- Carries the antennas, GPS and buzzer at the tail of a racing quadcopter, and cushions them in crashes.
- Datum: on the floor plate, midway between two posts; x rearward, z up. The posts are 5 mm in diameter and 23 mm tall, at y = ±10.3. The plate ends at x = 3.7.
- The SMA jack has a 6.35 mm thread and a hexagon 8 mm across flats, 2 mm thick. Its antenna leans back 28 degrees.
- The GPS module, 11 × 17 × 4 mm, must see the sky. A plug 8 × 2.8 mm is threaded through beside its cable.
- A receiver antenna with a 3.6 mm round body lies crosswise.
- The buzzer, 9 mm across and 5.5 mm high, goes inside.
- The mould should need no side core. 6,000 a year.

One TPU moulding carries it all: it grips the posts with 4.8 mm bores and gives way when the antenna hits the ground. It is a hollow hood, 26 mm wide with side walls of about 2 mm, open below and in front, so the buzzer and cables go in from there.

The roof slopes at 28 degrees, so the antenna stands square to it. The jack passes a 6.5 mm hole in 2.5 mm of roof. Below, a pocket 7.9 mm across flats pinches its hexagon, so it can't turn when the antenna is screwed on.

Further down the slope, the GPS lies in a pocket with 0.15 mm round it, open to the sky. Double-sided tape holds it to the pocket's floor, and the buzzer to a side wall. Above its lowest 0.8 mm the pocket's uphill wall stands upright, so the mould draws: the soft TPU springs off the 0.4 mm overhang left there, and off the 0.9 mm undercut of the hexagon's tilted pocket. A 3.6 × 9 mm slot in the GPS pocket's floor passes the plug.

The receiver antenna snaps up through a 2.7 mm slit into a 3.4 mm bore across the rear lower corner. The mould forms this bore from below, through the slit, and the TPU springs off its undercut too, 0.35 mm a side.

The model, in build123d:

```python
"""Tail holder. The origin lies midway between the two posts, on the floor plate."""

import math
from build123d import *

BAY_H = 23
TAIL_Y = 10.3
DRAFT = 1


def pair(x, y):
    return [(x, -y), (x, y)]


def both_sides(half):
    """Corners (x, y, radius) of one side, followed by their mirror image about the x axis."""
    return half + [(x, -y, r) for x, y, r in reversed(half) if y]


POST_D = 5
SLEEVE_D, SLEEVE_BORE = 8.4, POST_D - 0.2  # the soft sleeves stretch over the posts
TAIL_W, TAIL_ROOF = 26, 2.5
TAIL_ROOM_HALF, TAIL_ROOM_DEPTH = 10.9, 8  # its hollow's half width, so far under the floor plate's top
ANTENNA_LEAN = 28
SMA_SEAT = (8.2, 19.8)  # x, z on the holder's slope
SMA_AF = 8
SMA_HOLE = 6.5
GPS_S, GPS_L, GPS_W, GPS_T, GPS_PLAY = 11.8, 11, 17, 4, 0.15  # its middle down the slope, its sizes and the play round it
SMA_FLANGE = 2  # the jack's hexagon, which a pocket under the roof keeps from turning
GPS_LEAD_X, GPS_LEAD_HOLE = 15.5, (3.6, 9)  # the tail's plug passes through it
DIPOLE = (23.2, -3.1)
DIPOLE_BORE = 3.4
DIPOLE_SLIT = 2.7


def outline(corners, plane=Plane.XY):
    """The face within straight lines from corner to corner, each corner rounded by its third number."""
    if sum(a[0] * b[1] - a[1] * b[0] for a, b in zip(corners, corners[1:] + corners[:1])) < 0:
        corners = corners[::-1]
    points = [Vector(x, y) for x, y, _ in corners]
    ends = []
    for k, (p, (_, _, radius)) in enumerate(zip(points, corners)):
        back, on = (points[k - 1] - p).normalized(), (points[(k + 1) % len(points)] - p).normalized()
        half = math.acos(back.dot(on)) / 2
        reach = radius / math.tan(half)
        ends.append((p + back * reach, p + (back + on).normalized() * (radius / math.sin(half) - radius), p + on * reach))
    with BuildSketch(plane) as sketch:
        with BuildLine():
            for k, (start, middle, end) in enumerate(ends):
                assert (start - ends[k - 1][2]).dot(points[k] - points[k - 1]) > 0, f"no room for the radius at {corners[k]}"
                Line(ends[k - 1][2], start)
                if corners[k][2]:
                    ThreePointArc(start, middle, end)
        make_face()
    return sketch.sketch.face()


def drafted(corners, z, height, angle=DRAFT):
    """A prism that narrows as it leaves the height z, upward or, with a negative height, downward."""
    with BuildPart() as prism:
        extrude(outline(corners, level(z)), abs(height), taper=angle)
        if height < 0:
            mirror(about=level(z), mode=Mode.REPLACE)
    return prism.part


def circles(centres, diameter, plane=Plane.XY):
    with BuildSketch(plane) as sketch:
        with Locations(*centres):
            Circle(diameter / 2)
    return sketch.sketch


def level(z):
    return Plane.XY.offset(z)


def slope(s, lift=0):
    """x, z of a point s down the tail's slope from the antenna's seat, and lift above it."""
    c, n = math.cos(math.radians(ANTENNA_LEAN)), math.sin(math.radians(ANTENNA_LEAN))
    return SMA_SEAT[0] + s * c + lift * n, SMA_SEAT[1] - s * n + lift * c


SLOPE = Plane(Pos(SMA_SEAT[0], 0, SMA_SEAT[1]) * Rot(0, ANTENNA_LEAN, 0))


def tail_room():
    """The hollow under the tail's roof, open downward and to the front, with the pocket for the jack's hexagon"""
    ceiling = -TAIL_ROOF - SMA_FLANGE
    side = [(-1, -TAIL_ROOM_DEPTH, 0), (-1, slope(-5.5, ceiling)[1], 0), (*slope(-5.5, ceiling), 0), (*slope(4.8, ceiling), 0), (10.6, 11.6, 0), (*slope(18.6, -GPS_T - 2), 0), (26, 1, 0), (26.3, -TAIL_ROOM_DEPTH, 0)]
    plan = both_sides([(-2, 6.5, 0), (3, 6.5, 1), (6.5, TAIL_ROOM_HALF, 2), (28, TAIL_ROOM_HALF, 0)])
    with BuildPart() as room:
        add(drafted(plan, -TAIL_ROOM_DEPTH, BAY_H + TAIL_ROOM_DEPTH))
        extrude(outline(side, Plane.XZ), TAIL_W, both=True, mode=Mode.INTERSECT)
        with BuildSketch(SLOPE.offset(-TAIL_ROOF)):
            RegularPolygon((SMA_AF - 0.1) / 2, 6, major_radius=False, rotation=30)
        extrude(amount=-SMA_FLANGE - 0.5)
    return room.part


def gps_pocket():
    """Square to the slope at its floor; the uphill wall then stands upright, so that the mould draws."""
    start, end = GPS_S - GPS_L / 2 - GPS_PLAY, GPS_S + GPS_L / 2 + GPS_PLAY
    lip = slope(start, 0.8 - GPS_T)
    side = [(*slope(start, -GPS_T), 0), (*slope(end, -GPS_T), 0), (*slope(end, 1), 0), (lip[0], lip[1] + 5, 0), (*lip, 0)]
    with BuildPart() as pocket:
        extrude(outline(side, Plane.XZ), GPS_W / 2 + GPS_PLAY, both=True)
    return pocket.part


side = [(0, 0, 0), (4.2, 0, 0), (11, -5.9, 1), (26.6, -5.9, 1.5), (28.7, 0, 0), (27.6, 5.5, 2), (*slope(18.6), 1), (*slope(-6.8), 1), (0, BAY_H, 0)]
plan = both_sides([(-1, TAIL_W / 2, 0), (30, TAIL_W / 2, 0)])
with BuildPart() as holder:
    add(drafted(plan, 0, BAY_H + 1))
    add(drafted(plan, 0, -7))
    extrude(outline(side, Plane.XZ), TAIL_W, both=True, mode=Mode.INTERSECT)
    add(tail_room(), mode=Mode.SUBTRACT)
    extrude(circles(pair(0, TAIL_Y), SLEEVE_D - 0.2), BAY_H, taper=0.6)
    with Locations(*pair(0, TAIL_Y)):
        Hole(SLEEVE_BORE / 2)
    add(gps_pocket(), mode=Mode.SUBTRACT)
    with Locations(SLOPE):
        Hole(SMA_HOLE / 2, TAIL_ROOF)
    with BuildSketch():
        with Locations((GPS_LEAD_X, 0)):
            RectangleRounded(*GPS_LEAD_HOLE, 0.6)
    extrude(amount=BAY_H, taper=-0.6, mode=Mode.SUBTRACT)
    with BuildSketch(Plane.XZ):
        with Locations(DIPOLE):
            Circle(DIPOLE_BORE / 2)
            Rectangle(DIPOLE_SLIT, 5, align=(Align.CENTER, Align.MAX))
    extrude(amount=TAIL_W, both=True, mode=Mode.SUBTRACT)

result = holder.part
```
